Two steel uprights form the mast of a field machine, and a carriage climbs between them. This crosspiece keeps them from spreading, 1225 mm above the ground.

- The uprights are channels with 4 mm walls, open toward each other. Their outer faces are 184 mm apart, and each front flange is 30 mm wide.
- The carriage begins 8 mm behind the uprights' front faces, so nothing may reach in between them.
- A box plate ends at 1183 mm height, and the next crosspiece begins at 1452 mm.
- A sideways load on the carriage can press one upright outward with 400 N, 25 mm behind its front face.
- Rain and vibration.
- One per machine, 20 a year.

The carriage leaves no room between the uprights, so the crosspiece lies flat across their front flanges. It is a plain S235 bar, 172 mm long, 12 mm high and 8 mm thick.

The 400 N acts 29 mm behind the bar's middle, and so can bend it with 11.6 Nm. Its section modulus is 128 mm³; with the pull, the stress is about 95 MPa, well within S235. At 172 mm it ends 6 mm short of each upright's outer face. That leaves a ledge for the end weld and still gives 24 mm of overlap on each flange, with welds along the top and bottom edges.

The bar is laser-cut from plate with 3 mm corner radii. It has no holes, because nothing is fixed to it.

The part in FreeCAD (millimetres):

```python
"""Thin rung, drawn flat about its own middle: x runs across the mast, y up, and z forward, away from the uprights."""

import FreeCAD as App
import Part
from FreeCAD import Vector

TIE_T = 8
MAST_X = 92
outline = (2 * MAST_X - 12, 12)
t = TIE_T
corner = 3

length, width = outline
blank = Part.makeBox(length, width, t, Vector(-length / 2, -width / 2, -t / 2))
upright_edges = [e for e in blank.Edges if abs(e.CenterOfMass.z) < 1e-6]
result = blank.makeFillet(corner, upright_edges)
Part.show(result)
```
